This part carries a worm reducer and a bearing for its output shaft, whose pinion drives a turntable's ring gear. It hangs inside the frame.

Datum: the table's axis; heights from the reducer's top face.

- Shaft axis at x = 269, y = -23.5.
- Reducer, below: 11 kg, 150 mm square pad, 80 mm spigot, M10 threads on a 124 mm square.
- Bearing unit, above: four M10 bolts on an 83 mm square.
- Supports, above: M12 threads at (199, -122), (199, 140), (438, -122) and (438, 40).
- Pinion distance adjustable by 3 mm either way along x.
- Tooth force 6.6 kN, 77 mm up, mostly along y, either way.
- Frame faces at x = 170 and 467. A belt and pulley fill the space beyond x = 250, y = 76.
- 40 a year.

Reducer and bearing share one shaft, so they belong on one plate that moves as a whole. I take 12.7 mm S235, laser-cut.

The reducer's spigot locates it, so the 80 mm bore is milled, with a 1 mm lead-in below. The reducer's screws pass through 11 mm holes. The bearing's four M10 holes are tapped in the plate, because the reducer's pad lies behind them.

The tooth force tips the plate with 6.6 × 77 = 510 Nm. It acts mostly along y, where the supports are 212 mm apart on average, so each pair takes about 2.4 kN. The M12 screws sit in 13.5 mm slots with 6 mm of travel along x, which sets the gear's play. Ends at x = 179 and 457 leave room for this.

The pulley dictates the L shape. The wide part stops at y = 64, 12 mm short of it. An arm no wider than x = 228 passes the belt by 22 mm and reaches the support at y = 140.

The model, in OpenSCAD:

```openscad
// Drive plate. Drawn where it lies in the frame's plan.

$fn = 96;

INCH = 25.4;
CLEAR = [[4, 4.5], [5, 5.5], [6, 6.6], [8, 9], [10, 11], [12, 13.5], [16, 17.5]];  // clearance holes
PLATE_13 = 12.7;
eps = 0.01;

function polar(radius, angle) = [radius * cos(angle), radius * sin(angle)];

function grid(dx, dy) = [[-dx / 2, -dy / 2], [dx / 2, -dy / 2], [dx / 2, dy / 2], [-dx / 2, dy / 2]];

FRAME_L = 1080;
TUBE = 2.875 * INCH;
LONG_RAIL = FRAME_L - 2 * TUBE;
SEAT = 340;
MODULE = 5;
GEAR_TEETH = 90;
PINION_TEETH = 18;
GEAR_CENTRES = MODULE * (GEAR_TEETH + PINION_TEETH) / 2;
PINION_ANGLE = -5;
PINION = polar(GEAR_CENTRES, PINION_ANGLE);
EDGE = 1;  // lead-in on pilots and bores
CASE_SPIGOT = 80;
CASE_SCREW = 10;
CASE_HOLES = grid(124, 124);
DRIVE_X0 = 179;
DRIVE_X1 = 457;
DRIVE_Y0 = -142;
DRIVE_Y1 = 64;
ARM_X1 = 228;
ARM_Y1 = 160;
CORNER = 8;
PAD_HOLE = 29;
PAD_SCREW = 12;
PAD_TRAVEL = 6;
PADS = [[SEAT / 2, -122, 1], [SEAT / 2, 140, 1], [LONG_RAIL / 2, -122, -1], [LONG_RAIL / 2, 40, -1]];  // face, y, side
PAD_SCREWS = [for (p = PADS) [p[0] + p[2] * PAD_HOLE, p[1]]];
UCF_SCREW = 10;  // holds the flanged bearing unit UCF206, whose sizes follow
UCF_E = 83;  // bolt spacing

module slot(travel, d) {
    hull()
        for (x = [-travel / 2, travel / 2])
            translate([x, 0]) circle(d = d);
}

module outline() {
    difference() {
        // rounds the outer corners and the inner one alike
        offset(r = CORNER) offset(r = -2 * CORNER) offset(delta = CORNER)
            polygon([[DRIVE_X0, DRIVE_Y0], [DRIVE_X1, DRIVE_Y0], [DRIVE_X1, DRIVE_Y1],
                     [ARM_X1, DRIVE_Y1], [ARM_X1, ARM_Y1], [DRIVE_X0, ARM_Y1]]);
        for (p = PAD_SCREWS)  // the plate slides to set the backlash
            translate(p) slot(PAD_TRAVEL, lookup(PAD_SCREW, CLEAR));
        translate(PINION) {
            for (p = CASE_HOLES)
                translate(p) circle(d = lookup(CASE_SCREW, CLEAR));
            for (p = grid(UCF_E, UCF_E))
                translate(p) circle(d = UCF_SCREW);
        }
    }
}

module spigot_bore() {
    rotate_extrude()
        polygon([[0, -eps], [CASE_SPIGOT / 2 + EDGE + eps, -eps], [CASE_SPIGOT / 2, EDGE],
                 [CASE_SPIGOT / 2, PLATE_13 + eps], [0, PLATE_13 + eps]]);
}

difference() {
    linear_extrude(PLATE_13) outline();
    translate(PINION) spigot_bore();
}
```
